Operators face this panel: it is the rear wall and sloping desk of a robot's control console. Datum: floor under the robot's swivel axis, x forward, z up; mm.

- Rear face at x -783, from the deck (z 100) to z 802; from there the desk rises at 45° to z 1,040.
- The side walls' chamfers end at y ±186; they are joined to this panel.
- The roof sheet's underside is at z 1,040 and starts at x -544.
- Touch screen, 1.3 kg, centred 225 up the desk: opening 210 wide x 150, M4 studs 232 x 172 apart.
- Mains isolator: 22.5 hole at y 0, z 538.
- Two cleats on the deck at (-758, ±120), neck 9, flange 22, with 2.3 free under the flange. The finished console slides forward under them.
- Dry, dusty hall. Yearly need: 200.

Wall, desk, foot and roof joint can be one strip with three bends, so I laser-cut it from 2 mm DC01 and fold it. That leaves no seam across the desk for dust or spills to enter.

The strip is 370 mm wide, about 1 mm short of the chamfers' corners on each side, where the weld goes. At the top it turns level for 25 mm and passes under the roof sheet, which gives that joint a backing.

At the bottom it turns forward as a foot 40 mm long. Two slots, 11 mm wide and open to the front, let the foot slide round the cleats' 9 mm necks. The 2 mm sheet has 0.3 mm of play under the flanges, so the rear edge is held without a screw that someone would have to reach inside.

Screen and isolator openings are cut in the flat, before bending.

For the isolator's hole I depart from the brief: IEC 60204-1 wants a mains isolator's handle 0.6 to 1.9 m above the floor, and z 538 misses that by 62 mm. I cut the hole at z 640, where even an upright handle 66 mm long stays above 600, with its lower end at 607. The isolator goes up 102 mm with its hole, so I've asked the wiring's designer for that much more length in its cables, and the lead engineer to correct the brief.

The model, in FreeCAD:

```python
"""Console back."""

import math
import FreeCAD as App
import Part
from FreeCAD import Vector

X, Y, Z = Vector(1, 0, 0), Vector(0, 1, 0), Vector(0, 0, 1)
CLEARANCE = {3: 3.4, 4: 4.5, 5: 5.5, 6: 6.6, 8: 9, 10: 11, 12: 13.5}
MOUNT_Z = 1040
TUBE = 90
DECK = 10
DECK_Z = TUBE + DECK
SKIN = 2
CABINET_REAR = -783
CABINET_HALF = 216
BEVEL = 30
DESK_Z, DESK_LAP, CONSOLE_FOOT = 802, 25, 40
DESK_TOP_X = CABINET_REAR + MOUNT_Z - DESK_Z
CLEAT = (22, 9, 2)
BUTTON_HOLE = 22.5
ISOLATOR_Z = 640  # keeps even an upright handle more than 600 above the floor
SCREEN_CUTOUT = (150, 210)
SCREEN_UP = 225


def rounded(points, radius):
    """The edges of an open line of corners, with an arc at each bend."""
    edges = []
    start = points[0]
    for a, p, b in zip(points, points[1:], points[2:]):
        u, v = (a - p).normalize(), (b - p).normalize()
        angle = u.getAngle(v) / 2
        reach = radius / math.tan(angle)
        middle = p + (u + v).normalize() * (radius / math.sin(angle) - radius)
        edges.append(Part.LineSegment(start, p + u * reach).toShape())
        edges.append(Part.Arc(p + u * reach, middle, p + v * reach).toShape())
        start = p + v * reach
    edges.append(Part.LineSegment(start, points[-1]).toShape())
    return edges


def strip(line, thick, length):
    """Sheet bent to the left along a line of corners, lying to the left of it, with an inside radius of one thickness."""
    ways = [(b - a).normalize() for a, b in zip(line, line[1:])]
    normals = [w.cross(Y) for w in (ways[0], *ways, ways[-1])]
    other = [p + (m + n) * (thick / (1 + m.dot(n))) for p, m, n in zip(line, normals, normals[1:])]
    edges = rounded(line, 2 * thick)
    edges.append(Part.LineSegment(line[-1], other[-1]).toShape())
    edges += rounded(other[::-1], thick)
    edges.append(Part.LineSegment(other[0], line[0]).toShape())
    return Part.Face(Part.Wire(edges)).extrude(Y * length)


def oval(start, length, width, thick):
    """A slot along X from the centre of its round end, open at the other end."""
    r = width / 2
    a, b = start + Y * r, start - Y * r
    edges = [
        Part.Arc(a, start - X * r, b).toShape(),
        Part.LineSegment(b, b + X * length).toShape(),
        Part.LineSegment(b + X * length, a + X * length).toShape(),
        Part.LineSegment(a + X * length, a).toShape(),
    ]
    return Part.Face(Part.Wire(edges)).extrude(Z * thick)


CONSOLE_SCREWS = [Vector(CABINET_REAR + 25, y, DECK_Z) for y in (-120, 120)]
DESK_UP = (X + Z).normalize()
SCREEN_AT = Vector(CABINET_REAR, 0, DESK_Z) + DESK_UP * SCREEN_UP
SCREEN_STUDS = [(i * (SCREEN_CUTOUT[0] + 22) / 2, j * (SCREEN_CUTOUT[1] + 22) / 2) for i in (-1, 1) for j in (-1, 1)]
ISOLATOR_AT = Vector(CABINET_REAR, 0, ISOLATOR_Z)

half = CABINET_HALF - BEVEL - SKIN * (2 - math.sqrt(2))
line = [(DESK_TOP_X + DESK_LAP, MOUNT_Z), (DESK_TOP_X, MOUNT_Z), (CABINET_REAR, DESK_Z), (CABINET_REAR, DECK_Z), (CABINET_REAR + CONSOLE_FOOT, DECK_Z)]
back = strip([Vector(x, -half, z) for x, z in line], SKIN, 2 * half)

# screen cutout and studs, drawn flat and then tilted onto the desk
window = Part.makeBox(*SCREEN_CUTOUT, 3 * SKIN, Vector(-SCREEN_CUTOUT[0] / 2, -SCREEN_CUTOUT[1] / 2, -2 * SKIN))
upright = [e for e in window.Edges if e.BoundBox.ZLength > 2 * SKIN]
screen = [window.makeFillet(3, upright)]
for x, y in SCREEN_STUDS:
    screen.append(Part.makeCylinder(CLEARANCE[4] / 2, 3 * SKIN, Vector(x, y, -2 * SKIN)))
desk = App.Placement(SCREEN_AT, App.Rotation(Y, -45))
cuts = [s.transformed(desk.toMatrix()) for s in screen]

cuts.append(Part.makeCylinder(BUTTON_HOLE / 2, 3 * SKIN, ISOLATOR_AT - X * SKIN, X))
for p in CONSOLE_SCREWS:  # the foot slides in under two cleats
    cuts.append(oval(p - Z * SKIN, CONSOLE_FOOT, CLEAT[1] + 2, 3 * SKIN))

result = back.cut(cuts).removeSplitter()
Part.show(result)
```
